This closes the left side of the robot's turret, where the cable bundle climbs to the shoulder. The room behind is purged at up to 2.2 kPa, and the booth outside holds solvent vapour.

Datum: shoulder axis on the cheek's rim face; x forward, z up, heights outward (mm). The rim follows tangents round four arcs: R67 at (0, 0), R20 at (−125, −90), R14 at (−131, −132), R22 at (−30, −124). M4 threads lie at (−139.9, −92.1), (−136, −139.5), (−23.2, −139.6), (25.1, −73.4), (62, −2), (41.8, 45.8), (−22, 58), (−73, 5.5).

Bundle and clip reach 13 mm out, the shoulder motor's power cable 17 mm. A sponge gasket, 1.5 mm thick, must be squeezed to 1 mm. Outside, an M4 clip for the gun's hoses needs a seat at (13.5, −75), 32 mm out. The cover must be earthed. 300 a year.

The cover is a shallow bowl with a curved rim and local bosses. At 300 a year a sand casting in A356 forms that in one piece; a press tool would cost too much, and sheet would still need the bosses added.

Pressure is a minor load: 2.2 kPa on less than 0.045 m² is under 100 N. Tightness depends on the gasket. Round each screw the rim has a land 1 mm high and 6.5 mm across. The lands bear on bare metal, so they set the squeeze and earth the cover.

The shell is 22 mm high with a 4 mm wall. Its inside lies 19 mm off the cheek, 6 mm clear of the clip and 2 mm clear of the motor's cable. The sides lean 6° to leave the sand.

Each screw sits in a scallop open to the edge, with its head seat 13 mm above the rim, so M4 × 20 is long enough. A 14 mm boss raises the hose clip to its 32 mm. Its thread is blind, so it does not leak. If the boss began on the shell's top, its foot would overhang the scallop of the screw at (25.1, −73.4) by 1.2 mm, and the sand under it would tear as the pattern is drawn. So the boss's side runs on down to the scallop's floor, 7.5 mm lower, at its lean of 3°; it still clears the screw's head by 0.8 mm.

The model, in CadQuery:

```python
"""Left turret cover.

x runs forward from the waist axis J1 and y down from the level of the foot's underside: the shoulder axis J2 lies at (75, -330).
z runs outward from the cover's rim, which lies 1 mm off the cheek's rim face.
"""

import math
import cadquery as cq

SHOULDER_X, SHOULDER_Z = 75, 330  # J2 from the J1 axis and from the foot's underside
SKIM = 1.5  # left on cast floors that are only spot-faced
GASKET_GAP = 1
LAND = 6.5  # bare ring round each screw hole of a cast cover: it locates the gasket, sets its squeeze and earths the cover
PITCH = 0.7
CLEAR = 4.5
HEAD = 7

CHEEK_R = 67
TURRET_SIDE = [(-56, 198, 14), (45, 206, 22), (SHOULDER_X, SHOULDER_Z, CHEEK_R), (-50, 240, 20)]
TURRET_SCREWS = [(-65, 238), (-61, 190.5), (51.8, 190.4), (100.1, 256.6), (137, 328), (116.8, 375.8), (53, 388), (2, 335.5)]  # 5 mm inside the outline
HEIGHT, WALL, EDGE = 22, 4, 4
LUG = 13  # under a screw's head
DRAFT = 6
NOTCH = HEAD / 2 + 2
POST_R, POST_H = 7, 9  # boss for the clip that holds the gun's three hoses
POST = (88.5, 255)


def normals(circles):
    """Angle of the outward normal of the tangent that leaves each circle (x, y, r), going anticlockwise."""
    return [
        math.atan2(b[1] - a[1], b[0] - a[0]) - math.acos((a[2] - b[2]) / math.dist(a[:2], b[:2]))
        for a, b in zip(circles, circles[1:] + circles[:1])
    ]


def outline(circles, inset=0.0):
    """The closed wire of those circles and their tangents, drawn in by inset."""
    ways, arcs = normals(circles), []
    for (x, y, r), before, after in zip(circles, ways[-1:] + ways, ways):
        half = (after - before) % (2 * math.pi) / 2
        arcs.append([
            (x + (r - inset) * math.cos(t), y + (r - inset) * math.sin(t))
            for t in (before, before + half, after)
        ])
    rim = cq.Workplane("XY").moveTo(*arcs[-1][2])
    for start, middle, end in arcs:
        rim = rim.lineTo(*start).threePointArc(middle, end)
    return rim.close()


def way_out(circles, spot):
    """Angle of the way from a spot inside the outline to the nearest edge."""
    ways = normals(circles)
    for (x, y, r), before, after in zip(circles, ways[-1:] + ways, ways):
        way = math.atan2(spot[1] - y, spot[0] - x)
        if (way - before) % (2 * math.pi) < (after - before) % (2 * math.pi):
            return way

    def gap(side):
        (x, y, r), way = side
        return r - (spot[0] - x) * math.cos(way) - (spot[1] - y) * math.sin(way)

    return min(zip(circles, ways), key=gap)[1]


def notch(rim, spot, r, floor, height):
    """The scallop in a cover's side over a screw: a cone that runs out to the nearest edge."""
    way = way_out(rim, spot)
    ends = [(spot[0], spot[1], r), (spot[0] + 14 * math.cos(way), spot[1] + 14 * math.sin(way), r + 3)]
    flare = height * math.tan(math.radians(3))
    lower = outline(ends).val().moved(cq.Location((0, 0, floor)))
    upper = outline(ends, -flare).val().moved(cq.Location((0, 0, floor + height)))
    return cq.Solid.makeLoft([lower, upper], True)


def scalloped(circles, inset, spots, r):
    """An outline drawn in by inset, that gives way to a blended boss at each spot."""
    discs = [
        cq.Face.makeFromWires(cq.Wire.makeCircle(r, cq.Vector(x, y, 0), cq.Vector(0, 0, 1)))
        for x, y in spots
    ]
    face = cq.Face.makeFromWires(outline(circles, inset).val()).cut(*discs).clean()
    return face.Faces()[0].outerWire().offset2D(-3)[0].offset2D(3)[0]


# Skin
cover = outline(TURRET_SIDE).extrude(HEIGHT, taper=DRAFT).faces(">Z").edges().fillet(EDGE)
for screw in TURRET_SCREWS:
    cover = cover.cut(cq.Workplane(obj=notch(TURRET_SIDE, screw, NOTCH, LUG + SKIM, HEIGHT)))

root = HEIGHT - LUG  # a post is rooted below the scallops' floors, so that it overhangs none of them
post = (
    cq.Workplane("XY", origin=(*POST, LUG))
    .circle(POST_R + root * math.tan(math.radians(3)))
    .extrude(root + POST_H, taper=3)
)
cover = cover.union(post)

# Core
stock = GASKET_GAP + SKIM
mouth = scalloped(TURRET_SIDE, WALL + 0.5, TURRET_SCREWS, NOTCH + WALL)
core = (
    cq.Workplane("XY")
    .add(mouth)
    .toPending()
    .extrude(HEIGHT + stock - WALL, taper=5)
    .faces(">Z")
    .edges()
    .fillet(2)
    .translate((0, 0, -stock))
)
cover = cover.cut(core)

# A land round each screw
lands = cq.Workplane("XY", origin=(0, 0, -GASKET_GAP)).pushPoints(TURRET_SCREWS).circle(LAND / 2).extrude(GASKET_GAP)
cover = cover.union(lands)

# Spot faces and clearance holes
spot_faces = cq.Workplane("XY", origin=(0, 0, LUG)).pushPoints(TURRET_SCREWS).circle((HEAD + 1.5) / 2).extrude(2 * SKIM)
clearance = cq.Workplane("XY", origin=(0, 0, -2 * GASKET_GAP)).pushPoints(TURRET_SCREWS).circle(CLEAR / 2).extrude(LUG + 3 * GASKET_GAP)
cover = cover.cut(spot_faces).cut(clearance)

# Tapped hole of the post. Threads stand at their major diameter.
r, depth = 4 / 2, 7
core_r, floor = r - PITCH / 2, depth + 3 * PITCH
tapped = (
    cq.Workplane("XZ", origin=(*POST, HEIGHT + POST_H))
    .polyline([
        (0, 0),
        (r, 0),
        (r, -depth),
        (core_r, -depth),
        (core_r, -floor),
        (0, -floor - core_r * math.tan(math.radians(20))),
    ])
    .close()
    .revolve(360, (0, 0, 0), (0, 1, 0))
)
cover = cover.cut(tapped)

# Drawn as for the right hand
result = cover.mirror("XZ")
```
